- Ends each stroke of a 32 mm air piston softly, inside the bore.
- Datum: the flat seat round the hub that carries it.
- Hub: 21 mm across, 1.8 mm high, with an undercut 20.2 mm across and 0.8 mm wide next to the seat.
- Opposite face: flat from 18 mm diameter outward. It must come to rest 3.5 mm from the seat, and must not strike the hub in normal stops.
- Energy: up to 3.7 J a stop, from 500 mm/s.
- Air must cross the ring while it rests against the opposite face, through at least 7 mm².
- Surroundings: grease and compressed air up to 1 MPa, sometimes moist.
- Two per cylinder, 10,000 a year.

The rest position fixes the thickness at 3.5 mm, and the 1.8 mm hub leaves 1.7 mm of travel. I need a tough elastomer that is stiff enough to stop 3.7 J in that distance, so I choose urethane of 98 Shore A, injection moulded.

The ring is 27.5 mm outside, which leaves 2.25 mm a side in the bore for bulging, and 21.2 mm inside. Four notches, each 2 mm wide and 1 mm deep, cross the free face and pass air through 8 mm². The remaining contact is 216 mm².

I estimate 3.4 kN/mm. The hardest stop then takes 1.5 mm and 5 kN. Urethane hardly changes its volume, and at 1.5 mm there are only 960 mm³ between hub, bore and faces, which the ring's 830 mm³ fit. A ring 29 mm outside would have 1060 mm³: it would go solid at about 1.3 mm, after 2.9 J, and the last 0.8 J would end in a hard blow of well over 5 kN. The narrower ring needs the stiffer grade: 95 Shore A, about two thirds as stiff, would give it some 2.3 kN/mm and take 1.8 mm, more than the hub leaves. Stiffness and bulge are still to be tested.

At the seat, a bead 0.6 mm thick narrows the bore to 20.4 mm. It stretches over the hub and snaps into the undercut, so no adhesive is needed.

The part in OpenSCAD (millimetres):

```openscad
// Bumper.

$fn = 96;

LOOSE = 0.2;  // play of moulded and cast pieces
BUMPER_D = 27.5;  // urethane of 98 Shore A; the outside leaves it room to bulge in the 32 mm bore
BUMPER_T = 3.5;
BUMPER_HUB_D = 21;
BUMPER_BEAD_H = 0.6;
UNDERCUT_D = 20.2;
BUMPER_NOTCHES = 4;
BUMPER_NOTCH_W = 2;
BUMPER_NOTCH_DEPTH = 1;
eps = 0.01;

module bumper() {
    difference() {
        cylinder(d = BUMPER_D, h = BUMPER_T);

        translate([0, 0, -eps])
            cylinder(d = UNDERCUT_D + LOOSE, h = BUMPER_T + 2 * eps);
        translate([0, 0, BUMPER_BEAD_H])
            cylinder(d = BUMPER_HUB_D + LOOSE, h = BUMPER_T - BUMPER_BEAD_H + eps);

        // let the air in at the stroke's end
        for (i = [0 : BUMPER_NOTCHES - 1])
            rotate([0, 0, i * 360 / BUMPER_NOTCHES])
                translate([BUMPER_D / 4, -BUMPER_NOTCH_W / 2, BUMPER_T - BUMPER_NOTCH_DEPTH])
                    cube([BUMPER_D / 2, BUMPER_NOTCH_W, BUMPER_NOTCH_DEPTH + eps]);
    }
}

bumper();
```
